Please design the holder that fixes a lift's drive cartridge to its mounting plate. Measure z backward from the cartridge's front face.

The cartridge is 70 in diameter and about 73 long; its motor housing ends at z 61.5. It has twelve radial M3 threads, 5 deep, at z 6.5, every 30° from 15°. A 3 mm key pin at z 3, 300°, stands 1.5 proud and must set both angle and depth. The plate lies from z 2.5 to 12.5 and has a 78.2 bore and six M5 through threads on a 93 circle, the first at 30°. A belt pulley turns in front of z 0.

Peak torque is 110 N m, and the belt pulls sideways with up to 1800 N, 20.5 in front of the face. The cartridge has to come out for repair. Dry indoor column, 100 sleeves a year.

A round seat for a round cartridge is lathe work: 6061 tube, bored to 70 and turned to 78 outside, which leaves a 4 mm wall and slips into the plate's 78.2 bore. It is 62 long, so it covers the motor housing.

A flange of 106 × 7 bears on the plate's back at z 12.5. Its six M5 screws, at 46.5 radius, share 110 N m as 394 N each. The belt's 1800 N add 300 N each, so the worst screw carries 694 N across. The belt also tilts the flange with 1800 N × 33 mm = 59 N m, which pulls on a screw with up to 59 400 / (3 × 46.5) = 426 N. Tightened to 6 kN, a class 8.8 screw still grips with 0.15 × (6000 − 426) = 836 N, so the flange does not slip. Twelve countersunk holes at z 6.5 take the radial screws, at 262 N each. They lie inside the plate's bore, so the plate covers their heads once it is on, and the heads have to sit flush.

A blind keyway 3.04 wide and 4.5 deep is milled in the mouth at 300°. The pin meets its floor, which fixes the depth, and its sides, which fix the angle. A 0.4 lead-in starts the cartridge.

The part in build123d (millimetres):

```python
"""Lift sleeve. z = 0 is the cartridge's front face and z runs forward, toward the pulley, so the brief's depths are negative here."""

import math
from collections import namedtuple
from dataclasses import dataclass
from build123d import *

X, Y, Z = Vector(1, 0, 0), Vector(0, 1, 0), Vector(0, 0, 1)
SIDES = (1, -1)
PITCH = {2: 0.4, 2.5: 0.45, 3: 0.5, 4: 0.7, 5: 0.8, 6: 1, 8: 1.25, 12: 1.75}  # ISO 261, coarse
CLEAR = {2: 2.4, 2.5: 2.9, 3: 3.4, 4: 4.5, 5: 5.5, 6: 6.6, 8: 9}  # ISO 273, medium
TORX_SINK = 6.3
SLIP = 0.04
LEAD_IN = 0.4
REAM_ROOM = 0.8


@dataclass(frozen=True)
class Module:
    """One size of joint cartridge. Its z runs toward the output, from the output bearing's front face."""
    d: int
    frame: int  # strain wave size
    ratio: int
    rated: int
    peak: int
    speed: int
    bearing_w: float
    race_d: float
    cup: float
    spline_w: float
    boss_d: float
    pilot: float  # of the spigots that centre output bearing, circular spline and motor on each other
    screws: int  # on each circle
    tie: tuple  # thread, length, circle
    hub: tuple  # thread, length, circle; class 12.9, their friction carries the peak torque
    ear: int  # thread of the link's screws
    dowel: tuple  # diameter, length, circle; two clock the link, and carry the peak torque without its screws
    stator_d: float
    gap_d: float
    stack: float
    end_turn: float
    motor_nm: float
    amps: float  # in each phase at the rated torque; so wound, the motor induces 19 V at 3000 rpm
    lead_gauge: int
    bus_pins: int  # Molex Nano-Fit, 6 A a contact
    tap_fuse: float  # on its board, for thinner wires that go on from it
    brake_room: float
    clutch: tuple  # disc spring: thickness, free and fitted height, force
    mouth: float  # of the barrel at a bend joint, from the arm's middle plane
    dome: float  # the barrel's closed end, on the other side of that plane
    crown: float  # top of the cap

    r = property(lambda m: m.d / 2)
    skin = property(lambda m: m.r + LINK_WALL)
    teeth_r = property(lambda m: m.frame * 2.54 / 2)
    spline_z = property(lambda m: -m.bearing_w - m.cup)
    motor_z = property(lambda m: m.spline_z - m.spline_w)
    clamp_z = property(lambda m: m.motor_z - SPIGOT_L)
    nose_z = property(lambda m: m.motor_z + SEAL_W)
    wall_z = property(lambda m: m.motor_z - BALL_W)
    stack_z = property(lambda m: m.wall_z - GAP - m.end_turn)
    winding_z = property(lambda m: m.stack_z - m.stack - m.end_turn)
    cover_z = property(lambda m: m.winding_z - m.brake_room)
    floor_z = property(lambda m: m.cover_z - COVER_T)
    web = property(lambda m: COVER_T if m.pin_brake else BRAKE_WEB)
    board_z = property(lambda m: m.floor_z - ENCODER_ROOM)
    hub_r = property(lambda m: m.gap_d / 2 - 4.5)
    lead_r = property(lambda m: m.stator_d / 2 - 2.45)
    rear_r = property(lambda m: m.r - 2.8)
    cap_r = property(lambda m: m.r - 4)
    ear_r = property(lambda m: m.r - 10)
    pin_brake = property(lambda m: m.d > 50)
    radial_angles = property(lambda m: [(k + 0.5) * 180 / m.screws for k in range(2 * m.screws)])
    key_angle = property(lambda m: 270 + 180 / m.screws)


LARGE = Module(d=70, frame=20, ratio=100, rated=60, peak=110, speed=180, bearing_w=12, race_d=46, cup=12, spline_w=7.5, boss_d=37, pilot=56,
               screws=6, tie=(3, 30, 63), hub=(5, 20, 28), ear=4, dowel=(5, 10, 54), stator_d=58, gap_d=42, stack=14, end_turn=3, motor_nm=0.8, amps=11, lead_gauge=18,
               bus_pins=10, tap_fuse=0, brake_room=4.5, clutch=(0.6, 1.35, 0.9, 370), mouth=15, dome=72, crown=44)
GAP = 0.5  # between what turns and what stands
FLANGE_T = 9.5
SPIGOT_L = 2
KEY_PIN, KEY_AT, KEY_PROUD = (3, 6), 3, 1.5
KEYWAY = (KEY_PIN[0] + SLIP, KEY_AT + KEY_PIN[0] / 2)  # width, depth
BALL_W = 4
SEAL_W = 2
COVER_T = 6
ENCODER_ROOM = 4.5
BRAKE_WEB = 1.5
LINK_WALL = 4
BAND_AT = 6.5
RADIAL_SCREW = (3, 8)  # Torx; the friction of twelve carries 174 N m in size 70
DRIVE_PLATE_Y = 28
DRIVE_PLATE_T = 10
SLEEVE_L, SLEEVE_FLANGE, SLEEVE_CIRCLE = 62, (106, 7), 93
BELT_Y = 5
PULLEY_W = 22
LIFT_MOUTH = BELT_Y + PULLEY_W / 2 + FLANGE_T
Drilling = namedtuple("Drilling", "kind at along d depth head sink")
ZX = Plane(origin=(0, 0, 0), x_dir=X, z_dir=-Y)  # a sketch's x and y are the piece's x and z


def drillings(kind, spots, along, d, depth, head=0, sink=0):
    """Like holes. kind: plain, ream, ream blind, ream stepped (drilled deeper), tap (blind), tap through, sunk (countersunk) or bored (counterbored)."""
    return [Drilling(kind, Vector(spot), Vector(along), d, depth, head, sink) for spot in spots]


def drill(table):
    """Cuts a table of holes in the piece that is being built."""
    cutters = []
    for h in table:
        mouth, lead = Plane(h.at, z_dir=h.along), Plane(h.at - h.along * 0.3, z_dir=h.along)
        cutter = Solid.make_cylinder(h.d / 2, h.depth + 0.3, lead)
        if h.kind == "tap":
            cutter += Solid.make_cylinder((h.d - PITCH[h.d]) / 2, h.depth + 2 * PITCH[h.d], mouth)
        if h.kind == "ream stepped":
            cutter += Solid.make_cylinder(h.d / 2 - 0.1, h.depth + REAM_ROOM, mouth)
        if h.kind == "sunk":
            cutter += Solid.make_cone(h.head / 2 + 0.3, 0, h.head / 2 + 0.3, lead)
        if h.kind == "bored":
            cutter += Solid.make_cylinder(h.head / 2, h.sink + 0.3, lead)
        cutters.append(cutter)
    add(cutters, mode=Mode.SUBTRACT)


def point(place, *at):
    return (place * Pos(Vector(*at))).position


def polar(r, angle, z=0):
    return Vector(r * math.cos(math.radians(angle)), r * math.sin(math.radians(angle)), z)


def circle_of(r, count, z, start=0):
    return [polar(r, start + 360 * k / count, z) for k in range(count)]


def outline(points, plane=Plane.XY):
    """A closed sketch through corners (u, v) or (u, v, radius)."""
    with BuildSketch(mode=Mode.PRIVATE) as sketch:
        with BuildLine():
            Polyline(*[p[:2] for p in points], close=True)
        make_face()
        for u, v, radius in (p for p in points if len(p) > 2):
            fillet(sketch.vertices().sort_by_distance((u, v, 0))[0], radius)
    return plane * sketch.face()


def half_section(*points):
    """A turned piece's outline, as (radius, z)."""
    return outline(points, ZX)


def band_holes(m, z, neck=False):
    """The radial screws' countersunk holes. neck would leave out the two nearest 90 degrees; this sleeve has all twelve."""
    angles = [a for a in m.radial_angles if not neck or abs(a - 90) > 30]
    return [h for a in angles for h in drillings("sunk", [polar(m.skin - 0.2, a, z)], polar(-1, a), CLEAR[RADIAL_SCREW[0]], LINK_WALL, TORX_SINK)]


def keyway(m, mouth):
    """The ends of the groove in a seat's mouth; a module's key pin finds its angle and its depth there."""
    return [point(mouth, polar(m.r - s * KEY_PROUD, m.key_angle)) for s in SIDES]


def cut_slot(ends, width, depth, way):
    a, b = ends
    with BuildSketch(Plane((a + b) / 2, b - a, way), mode=Mode.PRIVATE) as slot:
        SlotCenterToCenter((b - a).length, width)
    extrude(slot.sketch, depth, way, mode=Mode.SUBTRACT)


SLEEVE_SEAT = LIFT_MOUTH - DRIVE_PLATE_Y - DRIVE_PLATE_T


def lift_sleeve_holes():
    return drillings("plain", circle_of(SLEEVE_CIRCLE / 2, 6, SLEEVE_SEAT - SLEEVE_FLANGE[1], 30), Z, CLEAR[5], SLEEVE_FLANGE[1])


m, (d, t) = LARGE, SLEEVE_FLANGE
with BuildPart() as sleeve:
    revolve(half_section((m.r + LEAD_IN, 0), (m.skin, 0), (m.skin, SLEEVE_SEAT), (d / 2, SLEEVE_SEAT), (d / 2, SLEEVE_SEAT - t), (m.skin, SLEEVE_SEAT - t),
                         (m.skin, -SLEEVE_L), (m.r, -SLEEVE_L), (m.r, -LEAD_IN)), Axis.Z)
    cut_slot(keyway(m, Pos()), *KEYWAY, -Z)
    drill(lift_sleeve_holes() + band_holes(m, -BAND_AT))

result = sleeve.part
```
